- Screwed to the front of an air piston, it strikes the end of a spindle's drawbar to release the tool.
- Datum: the piston's hub face. The piston has an M8 thread, 16 mm deep and open to 6 bar air behind. A 0.5 mm shim lies on the hub and is exchanged to set the stroke.
- The drawbar's end is 18.6 mm ahead: a flat hardened face at least 12 mm across with a 5 mm hole. At rest a 2 mm gap must remain, because the drawbar turns.
- On the way it passes a fixed 13 mm hole.
- Up to 3.3 kN of thrust after a running start of 2 mm, a million times.
- It must also let a small, metered stream of air into the drawbar's hole.
- 1,500 a year.

A million blows on a hardened face call for a hard face here too, over a core that does not crack. I take 20MnCr5, turned, case-hardened and ground at the front. The stem is coated inside and out to keep the carbon off: behind the head its wall is only 1.1 mm, which would harden right through and could crack.

The head is 12 mm across, half a millimetre clear of the fixed hole all round, and 16.1 mm long: 18.6 less the gap and the shim. Inside its 0.8 mm chamfer it meets the drawbar on about 65 mm², so 3.3 kN gives 50 MPa. The thrust enters through the shoulder and the shim, not through the thread.

The M8 stem is 15 mm long, with a relief behind the head so that the shoulder seats fully. Air comes through a 4 mm bore and is metered by a 1 mm jet, only 3 mm long, at the front. Two flats 10 mm apart, next to the shoulder, take a spanner when the shim is changed. A medium-strength locking compound on the thread keeps the blows from unscrewing the tip towards the turning drawbar, and seals the thread against the air behind; it is renewed with each change of shim.

CAD program (FreeCAD, mm):

```python
"""Push tip. z = 0 is the striking face; z runs back to the piston, whose hub face lies at z = 16.6."""

import FreeCAD as App
import Part
from FreeCAD import Vector

M8 = (8, 1.25)
RELIEF = 2.5
CYLINDER_Z = 264
DRAW = 4
RUNNING_GAP = 2
STROKE = DRAW + RUNNING_GAP
STACK_Z, STACK_L, SPRING_SEAT_L = 103.5, 112.4, 3
ABUTMENT_L = 23
ABUTMENT_Z = STACK_Z + STACK_L + SPRING_SEAT_L
SPIGOT_L = 1.5
PISTON_Z = CYLINDER_Z + SPIGOT_L + STROKE
STEM_BORE = 4
HUB_L = 11
SHIM_T = 0.5
TIP_Z, TIP_D, TIP_THREAD_L, TIP_FLATS, TIP_FLAT_AT, JET_D, JET_L = ABUTMENT_Z + ABUTMENT_L + RUNNING_GAP, 12, 15, 10, 10, 1, 3
TIP_L = PISTON_Z - HUB_L - SHIM_T - TIP_Z
CHAMFER = 0.8


def section(*points):
    """Half section through the axis, from (diameter, z) corners."""
    corners = [Vector(d / 2, 0, z) for d, z in points]
    return Part.Face(Part.makePolygon(corners + corners[:1]))


def turned(*rows):
    """Revolves rows of (diameter, z) or (diameter, from, to)."""
    points = [(d, z) for d, *places in rows for z in places]
    profile = section((0, points[0][1]), *points, (0, points[-1][1]))
    return profile.revolve(Vector(0, 0, 0), Vector(0, 0, 1), 360)


def root(thread):
    """Diameter of the relief behind an outside thread."""
    return thread[0] - 1.4 * thread[1]


def flats(across, start, end):
    return [
        Part.makeBox(across, 2 * across, end - start, Vector(x, -across, start))
        for x in (across / 2, -1.5 * across)
    ]


end = TIP_L + TIP_THREAD_L
body = turned(
    (TIP_D - 2 * CHAMFER, 0),
    (TIP_D, CHAMFER, TIP_L),
    (root(M8), TIP_L, TIP_L + RELIEF),
    (M8[0], TIP_L + RELIEF, end - CHAMFER),
    (M8[0] - 2 * CHAMFER, end),
)
bore = turned((JET_D, 0, JET_L), (STEM_BORE, JET_L, end))  # the jet meters the air for the drawbar's hole
tip = body.cut(bore)
for flat in flats(TIP_FLATS, TIP_FLAT_AT, TIP_L):
    tip = tip.cut(flat)

result = tip.removeSplitter()
Part.show(result)
```
